Design the small gear that steers one wheel of a facade robot. It sits on a gearmotor's shaft and turns a larger gear on the steering axis. Heights are measured down the shaft from the motor's flange.

- Mating gear: module 1, 60 teeth, 20° pressure angle, 8 mm wide, from 18 to 26 mm. The axes are 40 mm apart.
- Motor shaft: 8 mm, ending at 26 mm, with a flat 0.5 mm deep from 4 mm to its end.
- A bracket fills the first 5 mm below the flange.
- Peak torque on the shaft is 4 N m, in both directions.
- The gears run under a cover, outdoors, with little grease.
- It must come off the shaft for service.
- 80 a year.

Centres of 40 mm and a 60-tooth gear leave 20 teeth at module 1, a 3:1 reduction. The peak force at the teeth is 4 / 0.010 = 400 N. Over 8 mm of shared width, with a form factor of 0.32, the root sees 400 / (8 × 1 × 0.32) = 156 MPa. Stainless 420 carries that and resists damp.

The teeth are 10 mm wide, 1 mm past the mating gear on each side, so small errors in height don't cost contact.

Above them is a hub of 16 mm, 9 mm long, with an M4 set screw that bears on the shaft's flat. That one screw carries the torque, so its hold at 4 N m is to be tested. The hub is smaller than the 17.5 mm root circle, so the hob runs out over it freely. It ends 8 mm below the flange, 3 mm clear of the bracket.

The blank is turned and its bore reamed first, and then the teeth are hobbed.

The model, in FreeCAD:

```python
"""Pinion. Here z runs up the shaft towards the motor, whose flange lies at z = 250."""

import math
import FreeCAD as App
import Part
from FreeCAD import Vector

SLIP = 0.04  # added to the bore, so that it slides onto the shaft
STEER_Z = (186, 220)
MODULE = 1
PINION_TEETH = 20
GEAR_W = 8
BACKLASH = 0.08
GEAR_Z = STEER_Z[1] + 4
PINION_HUB, PINION_HUB_L, STEER_SHAFT = 16, 9, 8
SET_SCREW = 4
UP = Vector(0, 0, 1)


def polar(r, angle):
    return r * math.cos(math.radians(angle)), r * math.sin(math.radians(angle))


def teeth(count, z):
    """Involute spur teeth, 20 degrees, with a gap on +x."""
    r = MODULE * count / 2
    base, tip, root = r * math.cos(math.radians(20)), r + MODULE, r - 1.25 * MODULE
    involute = lambda radius: math.tan(a := math.acos(min(base / radius, 1))) - a
    half = lambda radius: math.degrees((math.pi * MODULE - BACKLASH) / (4 * r) + involute(r) - involute(radius))
    radii = [root] + [base + (tip - base) * f for f in (0, 0.4, 1)]

    def side_points(k, side):
        return [Vector(*polar(radius, 360 * (k + 0.5) / count + side * half(radius)), z) for radius in radii]

    edges = []
    for k in range(count):
        a, b = side_points(k, -1), side_points(k, 1)
        after = side_points((k + 1) % count, -1)
        edges += [
            Part.LineSegment(a[0], a[1]).toShape(),
            Part.Arc(a[1], a[2], a[3]).toShape(),
            Part.LineSegment(a[3], b[3]).toShape(),
            Part.Arc(b[3], b[2], b[1]).toShape(),
            Part.LineSegment(b[1], b[0]).toShape(),
            Part.LineSegment(b[0], after[0]).toShape(),
        ]
    return Part.Face(Part.Wire(edges))


PINION_Z = (GEAR_Z - 1, GEAR_Z + GEAR_W + 1)
SET_SCREW_Z = PINION_Z[1] + PINION_HUB_L / 2

low, high = PINION_Z
gear = teeth(PINION_TEETH, low).extrude(UP * (high - low))
hub = Part.makeCylinder(PINION_HUB / 2, PINION_HUB_L, Vector(0, 0, high))
bore = Part.makeCylinder((STEER_SHAFT + SLIP) / 2, high + PINION_HUB_L - low + 2, Vector(0, 0, low - 1))

# The set screw's hole goes from the hub's +y side into the bore
screw_depth = (PINION_HUB - STEER_SHAFT) / 2 + 1
screw_hole = Part.makeCylinder(SET_SCREW / 2, screw_depth, Vector(0, PINION_HUB / 2, SET_SCREW_Z), Vector(0, -1, 0))

pinion = gear.fuse(hub).cut(bore).cut(screw_hole).removeSplitter()

result = pinion
Part.show(result)
```
